Design the screw-in holder for a gripper's speed needle. Depths run inward from the gripper's side face. The hole there has a 4.1 mm counterbore 0.9 mm deep for a 3.2 x 0.5 mm O-ring, then an M4 x 0.5 thread to 5 mm, and a chamber floor at 6.6 mm. A 1.8 mm air duct crosses at 5 mm and must stay open to the chamber.

The needle has an M2.5 x 0.35 thread and a 2.55 mm collar with an O-ring for a 2.6 mm bore. At its normal setting the collar's outer edge is 2.3 mm deep. Under 0.6 MPa the needle may back out 0.9 mm and no further. A lock nut bears on the outer end. Nothing may stand more than 7 mm off the face, needle included. 2,000 a year; oil mist.

Hexagon bar gives the spanner flats for free, so I turn this from 4.5 mm brass, ream and tap it, and nickel plate it against the oil mist.

The hexagon is 1.6 mm high. Below it a 3.3 mm neck leaves 0.4 mm for the 0.5 mm O-ring cord. The M4 x 0.5 thread ends at 5 mm, on the duct's centre line, so half of the duct stays open.

The 2.6 mm sealing bore runs out to 1.4 mm and stops there. Its end is the shoulder that catches the needle's collar after 0.9 mm. From there outwards, 3 mm of M2.5 x 0.35 thread carries the needle.

The neck's wall is only 0.4 mm, so I keep the tightening to 0.2 N·m: about 250 N over 3.6 mm², or 69 MPa.

The part in OpenSCAD (millimetres):

```openscad
// Needle housing.

$fn = 96;
eps = 0.01;

M4_FINE = [4, 0.5, 3.5];
M2_5_FINE = [2.5, 0.35, 2.15];
HOUSING_AF = 4.5;
HOUSING_HEX = 1.6;
HOUSING_NECK_D = 3.3;
HOUSING_LEN = 5;
HOUSING_THREAD = [1, HOUSING_LEN];  // ends on the duct's centre line and leaves half of the duct open
HOUSING_BORE = 2.6;
HOUSING_BORE_Z = 1.4;  // the end of this bore keeps the needle from coming out
LEAD = 0.15;  // chamfer on the small turned pieces

// A turned piece, its outline given as [diameter, z].
module turned(corners) {
    rotate_extrude()
        polygon([for (c = corners) [c[0] / 2, c[1]]]);
}

// A flat-bottomed bore along -z, with a lead-in.
module bored(d, depth, lead) {
    turned([
        [0, eps], [d + 2 * lead, eps], [d + 2 * lead, 0],
        [d, -lead], [d, -depth], [0, -depth]
    ]);
}

// A hexagon below z = 0, with a 30 degree chamfer that takes off its lower corners.
module hexagon(af, height) {
    d = af / cos(30) + 0.1;
    depth = (d - af) / 2 * tan(30);
    intersection() {
        translate([0, 0, -height])
            cylinder(h = height, d = af / cos(30), $fn = 6);
        turned([
            [0, eps], [d, eps], [d, depth - height],
            [af, -height], [af, -height - eps], [0, -height - eps]
        ]);
    }
}

// From the nose to the face under the hexagon.
module housing_body() {
    start = HOUSING_THREAD[0];
    end = HOUSING_THREAD[1];
    step = (M4_FINE[0] - HOUSING_NECK_D) / 2;
    turned([
        [0, end], [HOUSING_NECK_D, end], [M4_FINE[0], end - step],
        [M4_FINE[0], start], [HOUSING_NECK_D, start],
        [HOUSING_NECK_D, -eps], [0, -eps]
    ]);
}

difference() {
    union() {
        hexagon(HOUSING_AF, HOUSING_HEX);
        housing_body();
    }
    // Sealing bore and the needle's thread
    translate([0, 0, HOUSING_LEN])
        bored(HOUSING_BORE, HOUSING_LEN - HOUSING_BORE_Z, LEAD);
    translate([0, 0, -HOUSING_HEX - eps])
        cylinder(h = HOUSING_HEX + HOUSING_LEN + 2 * eps, d = M2_5_FINE[0]);
}
```
